- Soft outer part of the finger-side grip on hand snips, formed directly over a hard polypropylene sleeve.
- Sleeve, measured from its closed rear end: under this part round-backed, 12.4 mm wide at 89 mm and 10.6 mm near the end. Two windows, 3.6 mm long, start about 9 and 16 mm from the end. The last two of the five barbs along each edge of the steel handle snap into them, and this part must close them over.
- The sleeve stays bare at the mouth and, but for its last 17 mm, on the side facing the other handle. The bare parts are as wide as the whole grip, about 16 mm, and this part ends flush with them.
- Four gloved fingers pull on it with up to 400 N in all, and must not slip forward.
- The tool hangs by this part from a 4 mm hook and gets tugs of 100 N.
- Room: 15 mm outward from the steel handle's back, which lies 1.2 mm under the sleeve's.
- Rain, dust, oil. 300,000 a year.

Comfort, grip in the wet and a bond to polypropylene point to a thermoplastic elastomer, injected as a second shot with the sleeve on a mandrel. It flows into the windows and closes them; the handle's barbs then press about 0.8 mm into it.

Over the back it is up to about 4.5 mm thick. Three finger notches, 18 mm apart and 1 mm deep, cross it. The rear one still leaves 1.2 mm over the sleeve, enough for the shot to fill. A raked horn at the front, 7.2 mm thick, stops the hand from sliding toward the blades.

The hanging hole sits at the rear, in a web 7.6 mm thick. It is a triangle that passes a 4.8 mm round, so a 4 mm hook enters freely. Its walls open 2 degrees each way from the parting, so that both mould halves draw.

The part in CadQuery (millimetres):

```python
"""Grip cushion. The soft second shot, which bears on the fingers.

Drawn as on the closed snips: the blade bolt is at the origin, the tips point to +x and +y is outward.
The hard core is the polypropylene sleeve. Its closed rear end lies at x = -187.7, until the last line turns the part by 3 degrees.
"""

import cadquery as cq
from math import copysign, radians, sin, tan

BACK_X = -49.1
KNEE_X = -84
KNEE_Y = 21.2
SHANK_HALF = 5.15
HANDLE_END = -186
SHANK_RISE, SHANK_TAPER, GRIP_WAY = 2, 0.6, 3  # degrees: the back, the cheeks, and the way a grip goes on
HEAD_EDGE = [(-53, 1.7, 10), (-61, 1.7, 10)]
SHANK_EDGE = [(-95, 8.7, 0), (-132, 15.2, 60), (-178, 18.5, 20), (HANDLE_END, 20.5, 0)]
BARBS = 5
BARB_FROM = 17
BARB_PITCH = 6.5
GRIP_ROWS = [(-82, 4, 24.5, 8.3), (-99, 7.2, 26, 8.3), (-116, 10.4, 27.8, 8.2), (-132, 12.5, 28.6, 8), (-148, 12.6, 28.2, 7.8), (-161, 12.8, 27.6, 7.6)]
FINGER_END = [(-169, 13, 27.5, 7.4), (-176, 13.6, 27.7, 7.2), (-182, 14.5, 28, 7), (-187, 15.4, 28, 6.7), (-190.3, 16.3, 26.8, 5.5), (-191.8, 17.4, 24.9, 3.4), (-192.4, 19.2, 22.8, 1.2)]
MOUTH = [(-80.5, 30, 0), (-99.5, 0, 0), (-70, 0, 0)]  # the slant cut off the open end
LIP = [(-100.8, 13, 2), (-100.8, 5.2, 1.8), (-96.7, 5, 2), (-90, 13, 2)]
FINGER_HORN = [(-107, 21, 2), (-94.2, 33, 2.5), (-88.3, 32.2, 2.2), (-94, 21, 2)]
HORN_HALF, HORN_BLEND, LIP_HALF, WEB_HALF = 3.6, 2, 5.4, 3.8
NOTCH_X, NOTCH_PITCH, NOTCH_R, NOTCH_SWEEP, NOTCH_FLOORS = -131, 18, 4.3, 16, (27.6, 27.2, 26.5)
HANGER_WEB = [(-165, 16.5, 2), (-182.3, 7.4, 3), (-187, 7.7, 3), (-191.4, 10.4, 3), (-192.2, 21, 2), (-165, 22, 2)]
HANGER = [(-186.7, 10.5, 0.7), (-178.8, 14.4, 0.7), (-186.7, 18.3, 0.7)]
BARE_CORE = [(-78, 0, 0), (-78, 39, 0), (-96.8, 12, 1.5), (-131.5, 17.6, 2), (-136.5, 22, 2), (-160.5, 21, 2), (-176, 9, 0), (-176, 0, 0)]  # no cushion lies here
CORE_WALL = 1.2
CORE_TIGHT = 0.1
END_ROOM = 0.5
WINDOWS, WINDOW_L, WINDOW_W = 2, 3.6, 3  # in the core, under the cushion: the last barbs snap into them
CORE_EDGE = [SHANK_EDGE[0], (-125, 14, 0), (-162, 16.6, 0), (-165, 17.6, 0), *SHANK_EDGE[2:]]  # the hard core rides on the tips of the others


def slope(angle):
    return tan(radians(angle))


def rounded(corners, plane="XY", offset=0):
    """An outline with its corners rounded."""
    outline = cq.Workplane(plane).workplane(offset=offset)
    points = [cq.Vector(x, y) for x, y, _ in corners]
    for i, corner in enumerate(points):
        radius = corners[i][2]
        back = (points[i - 1] - corner).normalized()
        ahead = (points[(i + 1) % len(points)] - corner).normalized()
        half = back.getAngle(ahead) / 2
        start = corner + back * (radius / tan(half))
        outline = outline.lineTo(start.x, start.y) if i else outline.moveTo(start.x, start.y)
        if radius:
            middle = corner + (back + ahead).normalized() * (radius / sin(half) - radius)
            end = corner + ahead * (radius / tan(half))
            outline = outline.threePointArc((middle.x, middle.y), (end.x, end.y))
    return outline.close()


def inset(corners, depth):
    """The corners of an outline whose sides all move in by a depth."""
    points = [cq.Vector(x, y) for x, y, _ in corners]
    following = points[1:] + points[:1]
    side = copysign(1, sum(a.cross(b).z for a, b in zip(points, following)))
    ways = [(b - a).normalized() for a, b in zip(points, following)]
    moved = []
    for i, point in enumerate(points):
        before, after = ways[i - 1], ways[i]
        n1 = cq.Vector(-before.y, before.x) * side
        n2 = cq.Vector(-after.y, after.x) * side
        corner = point + (n1 + n2) * (depth / (1 + n1.dot(n2)))
        radius = corners[i][2]
        if radius:
            radius -= copysign(1, before.cross(after).z * side) * depth
        moved.append((corner.x, corner.y, radius))
    return moved


def drafted(corners, half, angle):
    """A prism on both sides of the parting at z = 0, drafted away from it."""
    end = inset(corners, half * slope(angle))
    sections = [rounded(end, offset=-half), rounded(corners), rounded(end, offset=half)]
    return cq.Workplane(obj=cq.Solid.makeLoft([s.val() for s in sections], True))


def shank(x):
    """A row of the handle inside its grip, where the back is round."""
    half = SHANK_HALF - (KNEE_X - x) * slope(SHANK_TAPER)
    return x, KNEE_Y + (KNEE_X - x) * slope(SHANK_RISE), half, half - 0.3


def channel(rows, grow=0, foot=-14):
    """The solid within the handle's outer skin, grown or shrunk all round."""
    sections = []
    for x, back, half, radius in rows:
        y, z, r = back + grow, half + grow, radius + grow
        sections.append(rounded([(foot, -z, 0), (y, -z, r), (y, z, r), (foot, z, 0)], "YZ", x).val())
    return cq.Workplane(obj=cq.Solid.makeLoft(sections, True))


def sleeve(grow, draft_angle=0, floor=SHANK_EDGE):
    """The room that a handle takes in its grip, grown or shrunk all round and running on out of the mouth."""
    end = HANDLE_END - END_ROOM - max(grow, 0)
    edge = [(end if x == HANDLE_END else x, y - grow, r) for x, y, r in [HEAD_EDGE[-1][:2] + (0,), *floor]]
    side = [*edge, (end, 30, 0), (edge[0][0], 30, 0)]
    prism = drafted(side, 7, draft_angle) if draft_angle else rounded(side, offset=-7).extrude(14)
    return channel([shank(BACK_X), shank(HANDLE_END - 4)], grow).intersect(prism)


def bezier(start, pull, end, weight):
    """A curve from start to end, drawn toward pull by its weight."""
    edge = cq.Edge.makeBezier([cq.Vector(*point) for point in (start, pull, end)])
    edge._geomAdaptor().Bezier().SetWeight(2, weight)
    return edge


def grip_loft(rows):
    """Round toward the palm, squarer inside, and leaning in from the parting."""
    sections = []
    for x, inner, outer, half in rows:
        crown, lean = inner + 0.45 * (outer - inner), half * slope(2)
        section = []
        for z in (half, -half):
            inside = bezier((x, inner, 0), (x, inner + lean, z), (x, crown, z), 1.9)
            outside = bezier((x, crown, z), (x, outer - lean, z), (x, outer, 0), 0.95)
            # one smooth edge on each side of the parting
            section += inside.fuse(outside).clean().Edges()
        sections.append(cq.Wire.assembleEdges(section))
    return cq.Workplane(obj=cq.Solid.makeLoft(sections))


def pad(corners, half, radius):
    """A drafted lump with rounded edges."""
    return drafted(corners, half, 3).faces("<Z or >Z").edges().fillet(radius)


def grip_body(end, horn):
    grip = grip_loft(GRIP_ROWS + end)
    horn = pad(horn, HORN_HALF, 1.7)

    def joins(edge):
        """Whether an edge runs where the horn meets the grip."""
        middle = cq.Vertex.makeVertex(*edge.positionAt(0.5).toTuple())
        return all(middle.distance(part.val()) < 1e-3 for part in (grip, horn))

    body = grip.union(horn).edges().filter(joins).fillet(HORN_BLEND)
    body = body.union(pad(LIP, LIP_HALF, 1.4)).cut(drafted(MOUTH, 10, -1))
    for k, y in enumerate(NOTCH_FLOORS):
        centre = cq.Vector(NOTCH_X - k * NOTCH_PITCH, y + NOTCH_R - NOTCH_SWEEP, 0)
        notch = cq.Solid.makeTorus(NOTCH_SWEEP, NOTCH_R, centre, cq.Vector(1, 0, 0))
        body = body.cut(cq.Workplane(obj=notch))
    return body


def finger_body():
    return grip_body(FINGER_END, FINGER_HORN).union(pad(HANGER_WEB, WEB_HALF, 1.4)).cut(drafted(HANGER, 9, -2))


def core_room():
    """What the hard core takes of the finger grip."""
    room = sleeve(CORE_WALL, draft_angle=1.5)
    # x runs along the cheek's edge to the handle's end
    start, end = [cq.Vector(*corner[:2]) for corner in SHANK_EDGE[1:3]]
    cheek = cq.Plane(origin=start, xDir=end - start, normal=(0, 0, 1))
    for k in range(BARBS - WINDOWS, BARBS):
        x, y = BARB_FROM + k * BARB_PITCH - 0.2, -0.8
        window = [(x, y), (x + WINDOW_L, y), (x + WINDOW_L, y + WINDOW_W), (x, y + WINDOW_W)]
        places = [cheek.toWorldCoords(corner) for corner in window]
        room = room.cut(drafted([(p.x, p.y, 0) for p in places], 7, -1))
    return drafted(BARE_CORE, 10, 1.5).union(room)


cushion = finger_body().cut(core_room()).cut(sleeve(-CORE_TIGHT, floor=CORE_EDGE))

# a grip's own x runs along its pocket
result = cushion.rotate((0, 0, 0), (0, 0, 1), GRIP_WAY)
```
